Front cover for a wall-mounted motor drive, over live terminals. Take z forwards from the joint, x and y from the case's centre.

The case's edge is 186.9 × 314.9 mm, scooped at 20.5 mm radius about (±95, ±161) for drivers on wall screws at (±89, ±153). A step 1.7 mm deep starts 1.1 mm inside it. The side walls, 90.5 mm from the centre, have 0.8 mm rear ledges at z = −18, reachable for 25 mm about y = ±127.5. An M3 thread opens downwards at (66, −154.6, 5.5), in a lug 9 mm wide and 4 mm thick that reaches z = 10.

The operator panel, 85 × 131 mm about (0, 91.5), faces z = 33 and is pulled out by its top edge. Its pocket reaches z = 29.5 and fills the top wall behind it, x = ±42.5. A loose cable plate below ends at z = −1.9 and must stay in.

Opening must need a tool. 20,000 a year.

Since opening must need a tool, an M3 screw from below locks each lower corner, and four hooks do the rest. At 20,000 a year I mould it in flame-retardant PC-ABS, 2.5 mm thick, which insulates over the terminals.

Each hook is 1.7 mm thick and bends 0.8 mm over about 19 mm: 3 × 1.7 × 0.8 / (2 × 19²) = 0.6% strain, which PC-ABS bears many times. The barbs slope on both sides, so with the screws out a pull on the finger ledge releases them. But with a screw at the lower right alone, the lower left hook does so with that screw in, too. At a modulus of 2400 MPa it bends at 2400 × 16 × 1.7³ × 0.8 / (4 × 19³) = 5.5 N; the barb's slope, 1 mm across in 0.7 mm, and friction of 0.3 make that a pull of about 17 N, or 23 N at the ledge's left end. Any hand can do it, so a second M3 screw sits at (−66, −154.6, 5.5), in a 3.6 mm hole like the first. The ledge ends at x = ±47, between the two screws, so they take a pull on it and the cover no longer opens there by hand. For this I ask the case's designer for a second lug there, 9 mm wide, 4 mm thick and reaching z = 10, with an M3 thread that opens downwards. Without it the left screw holds nothing, so the case must have it before the cover is made. The two upper hooks still give way to some 30 N at the top edge, which has no ledge to pull by. That pull, 312 mm above the screws, then levers on them over the 7 mm from their axes to the lip's rear edge: 30 × 312 / 7 = 1300 N on two M3 screws in a 2.5 mm plastic wall. I don't trust them to keep the cover over the terminals against that; if it opens there by hand, the upper barbs need a squarer back. A hard pull on the ledge, and one at the top edge, are still to be tested.

The notch clears the panel by at least 0.6 mm a side and runs out through the top wall, where the finger must reach. The scooped corners stay over 10 mm from the wall screws' axes. A 1.5 mm lip enters the case's step and ends 0.4 mm in front of the cable plate, which shuts it in.

The part in CadQuery (millimetres):

```python
"""Front cover."""

import math

import cadquery as cq


def both(x, *ys):
    """Places left and right of the centre line."""
    return [(side * x, y) for y in ys for side in (-1, 1)]


WIDTH, HEIGHT, BODY_W, BODY_H = 190, 320, 188, 316
MIDDLE_D = 51
COVER_D = 33
SCOOP_X, SCOOP_Y, SCOOP_R = 95, 161, 20
WALL = 2.5
DRAFT = 0.6
BLEND = 0.8
LIP, LIP_H, PLAY = 1.3, 1.5, 0.2  # lap joints
M3_HOLE = 3.6
HOOK_Y = 127.5
HOOK_W = 16
HOOK_T = 1.7
BARB = 0.8
DECK_Z = 33
UPPER_INSET = 3.3
LOCK_X = 66
LOCK_Y = 3.4 - BODY_H / 2
LOCK_Z = 5.5
COVER_INSET = MIDDLE_D * math.tan(math.radians(DRAFT))
GROOVE_X, GROOVE_W, GROOVE_DEPTH, CROWN = 60, 1.2, 0.7, 4.5
PAD_W = 85
PAD_H = 131
PAD_Y = 91.5
PAD_R = 2
PAD_GAP = 0.7


def outline(inset=0):
    """The case's section, with scooped corners that let a driver reach the wall screws."""
    return (
        cq.Sketch()
        .rect(BODY_W - 2 * inset, BODY_H - 2 * inset)
        .push(both(SCOOP_X, -SCOOP_Y, SCOOP_Y))
        .circle(SCOOP_R + inset, mode="s")
        .reset()
    )


def prism(inset, start, end, draft=DRAFT):
    """The case's section from one level to another, narrowing by the draft."""
    return (
        cq.Workplane("XY", origin=(0, 0, start))
        .placeSketch(outline(inset))
        .extrude(end - start, taper=draft)
    )


def blocks(places, w, h, start, end, draft=0, r=0):
    """Rectangular pads or windows."""
    section = cq.Sketch().push(places).rect(w, h).reset()
    if r:
        section = section.vertices().fillet(r).reset()
    return (
        cq.Workplane("XY", origin=(0, 0, start))
        .placeSketch(section)
        .extrude(end - start, taper=draft)
    )


def crowned(wall=0, start=0):
    """The cover's body, flat between the grooves and falling to the sides; with a wall, the room in it."""
    top = COVER_D - wall
    run = WIDTH / 2 - GROOVE_X
    # the arcs leave the flat at a slope of 0.05
    turn = math.atan2(CROWN, run) - math.atan(0.05)
    radius = math.hypot(run, CROWN) / (2 * math.sin(turn))
    profile = (
        cq.Workplane("XZ")
        .moveTo(-WIDTH / 2, start)
        .lineTo(-WIDTH / 2, top - CROWN)
        .radiusArc((-GROOVE_X, top), radius)
        .lineTo(GROOVE_X, top)
        .radiusArc((WIDTH / 2, top - CROWN), radius)
        .lineTo(WIDTH / 2, start)
        .close()
        .extrude(HEIGHT, both=True)
    )
    return (
        prism(COVER_INSET + wall, start, COVER_D + 1, 1)
        .intersect(profile)
        .edges()
        .filter(lambda e: e.Center().z > top - CROWN and abs(abs(e.Center().x) - GROOVE_X) > 1)
        .fillet(BLEND)
    )


HOOK_X, HOOK_L = BODY_W / 2 - UPPER_INSET - 2 * PLAY, MIDDLE_D - DECK_Z + 0.3

cover = (
    crowned()
    .union(prism(COVER_INSET + LIP, 0, -LIP_H))
    .cut(crowned(WALL, -LIP_H))
)
cover = cover.cut(blocks(both(GROOVE_X, 0), GROOVE_W, HEIGHT, COVER_D, COVER_D - GROOVE_DEPTH, 5))
cover = cover.cut(
    blocks([(0, PAD_Y + 5)], PAD_W + 2 * PAD_GAP, PAD_H + 10 + 2 * PAD_GAP, COVER_D, -LIP_H, DRAFT, r=PAD_R + PAD_GAP)
)  # passes over the seated keypad
cover = cover.cut(
    cq.Workplane("XZ", origin=(0, -BODY_H / 2, 0))
    .pushPoints(both(LOCK_X, LOCK_Z))  # with one screw alone, the other corner's hook lets go to a hand
    .circle(M3_HOLE / 2)
    .extrude(-LOCK_Y - BODY_H / 2)
)
cover = cover.union(
    blocks([(-LOCK_X, -LOCK_Y - 1)], 1.8, 5, COVER_D - WALL + 0.5, 0, DRAFT)
)  # meets the lug if the cover is upside down
cover = cover.union(blocks([(0, 1 - BODY_H / 2)], 94, 4.6, 0, WALL, DRAFT, r=1))  # finger ledge

hooks = both(HOOK_X, -HOOK_Y, HOOK_Y)  # on pads, in gaps of the lip
cover = cover.cut(blocks(hooks, 6, HOOK_W + 2, 0, -LIP_H))
cover = cover.union(blocks(hooks, 2 * HOOK_T + 0.7, HOOK_W + 1, COVER_D - CROWN - 0.5, 0, DRAFT))

# the barbs let go to a pull once the screws are out
barbs = (
    cq.Workplane("XZ", origin=(HOOK_X, HOOK_Y, -HOOK_L))
    .polyline([
        (-HOOK_T, HOOK_L),
        (0.2 - HOOK_T, -4),
        (-0.1, -4),
        (BARB + PLAY, -1),
        (BARB + PLAY, -0.7),
        (0, 0),
        (0, HOOK_L),
    ])
    .close()
    .extrude(HOOK_W / 2, both=True)
)
barbs = barbs.union(barbs.mirror("YZ"))
barbs = barbs.union(barbs.mirror("XZ"))
cover = cover.union(barbs)

result = cover
```
